A mobile robot carries a battery pack on the side of each of two frame arms. The pack must come out sideways for replacement.

- Pack: 270 × 70 × 100 mm, 2.9 kg, with two M4 threads underneath, 140 mm apart on its centre line. Its leads leave at the top.
- Frame arm: two slotted beams, one above the other, centre lines 75 and 170 mm above the floor, with flush side faces. Each takes two M6 screws, 200 mm apart.
- One end of the holder reaches between two plates, whose facing surfaces are 60 and 185 mm above the floor.
- Room: 300 mm along the beams, centred on the screws; 100 mm out from them, because a person's feet pass in front.
- Shocks of 3 g; dry indoor use.
- Two a year.

The pack needs a floor, a back that reaches both beams, and an open way out. One sheet gives all three: 2 mm 5052-H32, laser-cut and bent up on four sides at 2 mm inside radius, without welding.

The outside is 280 × 80 mm. The back is 122 mm high and takes four M6 screws. The ends are 72 mm high, and the front is only a 9 mm lip. The pack is lifted over the lip and drawn out, once two screws from below are removed.

Those two holes sit 1 mm forward of the middle, which leaves 4 mm behind the pack for the 3.3 mm heads of button screws. At 3 g the pack pulls with 85 N, 39 mm from the back. Over the 268 mm bend that makes 19 MPa, even ignoring the end walls. The edges are tumbled and the tray is anodised black.

CAD program (build123d, mm):

```python
"""Battery tray. z = 0 is its underside, 60 mm above the floor; its back, toward the beams, is at +y."""

from functools import cache
from build123d import *

CLEAR = {3: 3.4, 4: 4.5, 5: 5.5, 6: 6.6, 8: 8.4, 10: 10.5}  # ISO 273
LEVELS = (75, 170)  # centre lines of the lower and upper beams
TRAY_SIZE = (280, 80, 72)
TRAY_Z = 60
TRAY_BACK = 122
TRAY_LIP = 9
TRAY_T = 2
TRAY_PITCH = 200
PACK_PITCH = 140
PACK_Y = -1
UP, DOWN = (Align.CENTER, Align.CENTER, Align.MIN), (Align.CENTER, Align.CENTER, Align.MAX)
X, Y, Z = Vector(1, 0, 0), Vector(0, 1, 0), Vector(0, 0, 1)
SIDES = (1, -1)


def frame(origin, x=X, z=Z):
    return Location(Plane(Vector(origin), x, z))


def spots(points, out=Z):
    """Places on a face whose normal is out."""
    return [frame(p, Y if abs(out.X) > 0.9 else X, out) for p in points]


def grid(dx, dy, z, out=Z, centre=(0, 0)):
    return spots(dict.fromkeys((centre[0] + i * dx / 2, centre[1] + j * dy / 2, z) for i in SIDES for j in SIDES), out)


def pair(points):
    return [(s * p[0], *p[1:]) for s in SIDES for p in points]


def inside(parent, places):
    return [parent * p for p in places]


def outline(corners):
    """A sketch through corners (x, y) or (x, y, radius)."""
    with BuildSketch() as shape:
        Polygon(*[c[:2] for c in corners], align=None)
        for c in corners:
            if len(c) > 2:
                fillet(shape.vertices().sort_by_distance((*c[:2], 0))[0], c[2])
    return shape.sketch


def drill(places, d, depth):
    """Through or flat-bottomed holes; a tapped through hole is drawn at the thread's size."""
    with Locations(*places):
        Cylinder(d / 2, depth, align=DOWN, mode=Mode.SUBTRACT)


def tray(length, width, t, walls):
    """Sheet of thickness t, bent up at an inside radius of t; walls: the heights at +x, +y, -x, -y."""
    with BuildPart() as sheet:
        flat = [size - 4 * t * bool(h) for size, h in zip((length, width), walls)]
        Box(*flat, t, align=UP)
        for k, height in enumerate(walls):
            if height:
                edge = flat[k % 2] / 2
                with BuildSketch(Plane(Rot(0, 0, 90 * k) * Location(Plane.XZ))):
                    add(outline([(edge - 1, 0), (edge + 2 * t, 0, 2 * t), (edge + 2 * t, height), (edge + t, height), (edge + t, t, t), (edge - 1, t)]))
                extrude(amount=(flat[1 - k % 2] - 2 * t * bool(walls[k - 1])) / 2, both=True)
                if walls[k - 1]:  # above the relief the walls reach the corner
                    with Locations(Rot(0, 0, 90 * k) * Pos(edge + 1.5 * t, 0, 3 * t)):
                        Box(t, length if k % 2 else width - 2 * t - 1, height - 3 * t, align=UP)
    return sheet.part


PACK_THREADS = grid(PACK_PITCH, 0, 0, -Z)


@cache
def make_battery_tray():
    length, width, height = TRAY_SIZE
    with BuildPart() as piece:
        add(tray(length, width, TRAY_T, (height, TRAY_BACK, height, TRAY_LIP)))
        drill(spots(pair([(TRAY_PITCH / 2, width / 2, z - TRAY_Z) for z in LEVELS]), Y), CLEAR[6], TRAY_T)
        drill(inside(Pos(0, PACK_Y), PACK_THREADS), CLEAR[4], TRAY_T)
    return piece.part


result = make_battery_tray()
```
